Please design the fixed half of a swivel joint; we use 360 a year. It stands on a steel plate 15.88 mm thick with a 70 mm hole and six M8 threads on a 98 mm circle. Heights are from the plate's top face.

Inside, a stud turns in two tapered roller bearings, 25 x 47 x 15, back to back. The upper one spans -13 to +2, the lower one -48 to -33. Their outer rings are 11.5 wide, with their backs toward each other. A shaft seal, 35 x 47 x 7, ends at +10. The stud's nut, 38 across, sits at -55 to -48 and must be reachable with a hook spanner. A pressed-on cap, 61.94 in bore with a skirt 5.5 deep, covers it and has to come off again with screwdrivers.

The stud is pushed sideways with up to 6.6 kN at +74. The floor is at -92. Dusty rooms.

Everything here is round about one axis, so the part is turned from C45 bar in two chuckings, then drilled and blackened. The body is 69.7 mm across, an easy fit in a hole that belongs to a weldment.

Both bearing seats are 46.98 mm, a light press on the outer rings. Between them a 41 mm waist, 20 mm long, leaves a shoulder for each ring's back. The upper seat runs on to the top face, so the seal shares its bore.

The body ends at -49, which leaves the nut standing out for its spanner. The last 8 mm are turned down to 62 mm for the cap. Its skirt covers only 5.5 mm, so a 2.5 mm gap stays open for prying.

The flange is 120 x 10 mm. The side load tips the joint with 6.6 x 74 = 488 N m, or 3.3 kN at the worst screw. At the flange's root that bends a sixth of the ring to about 77 MPa, which C45 carries easily.

The model, in build123d:

```python
"""Swivel housing."""

import math
from build123d import *

FLANGE_D, FLANGE_T, FLANGE_PCD, FLANGE_SCREWS = 120, 10, 98, 6
SWIVEL_D = 70
SWIVEL_END, CAP_SEAT, CAP_SEAT_L = -49, 62, 8  # the locknut stands out of the housing for its hook spanner
TAPER_D = 47
TAPER_W = 15
TAPER_Z = (-13, -48)
SWIVEL_WAIST = 41
WELDED_SLIP = 0.3
LEAD_IN = 0.8
BEARING_GRIP = 0.02
CUP_SEAT = TAPER_D - BEARING_GRIP
THREADS = {3: (0.5, 3.4, 2.5), 4: (0.7, 4.5, 3.3), 5: (0.8, 5.5, 4.2), 6: (1, 6.6, 5), 8: (1.25, 9, 6.8)}
UP = (Align.CENTER, Align.CENTER, Align.MIN)
CUT = Mode.SUBTRACT


def polar(radius, angles):
    return [(radius * math.cos(math.radians(a)), radius * math.sin(math.radians(a))) for a in angles]


FLANGE_HOLES = polar(FLANGE_PCD / 2, range(0, 360, 360 // FLANGE_SCREWS))


def disc(d, z0, z1, mode=Mode.ADD):
    with Locations((0, 0, z0)):
        Cylinder(d / 2, z1 - z0, align=UP, mode=mode)


def bore(d, z0, z1, at=((0, 0),)):
    with Locations(*at):
        disc(d, z0, z1, CUT)


def rims(piece, *places, axis=Axis.Z):
    """The circular edges of these (diameter, place along the axis)."""
    return [edge for edge in piece.edges().filter_by(GeomType.CIRCLE) if any(abs(2 * edge.radius - d) < 0.005 and abs(edge.arc_center.dot(axis.direction) - at) < 0.005 for d, at in places)]


with BuildPart() as housing:
    disc(FLANGE_D, 0, FLANGE_T)
    disc(SWIVEL_D - WELDED_SLIP, SWIVEL_END + CAP_SEAT_L, 0)
    disc(CAP_SEAT, SWIVEL_END, 0)
    bore(SWIVEL_WAIST, SWIVEL_END, FLANGE_T)
    bore(CUP_SEAT, TAPER_Z[0], FLANGE_T)
    bore(CUP_SEAT, SWIVEL_END, TAPER_Z[1] + TAPER_W)
    chamfer(rims(housing, (FLANGE_D, FLANGE_T), (SWIVEL_D - WELDED_SLIP, SWIVEL_END + CAP_SEAT_L), (CAP_SEAT, SWIVEL_END), (CUP_SEAT, FLANGE_T), (CUP_SEAT, SWIVEL_END)), LEAD_IN)
    bore(THREADS[8][1], 0, FLANGE_T, FLANGE_HOLES)

result = housing.part
```
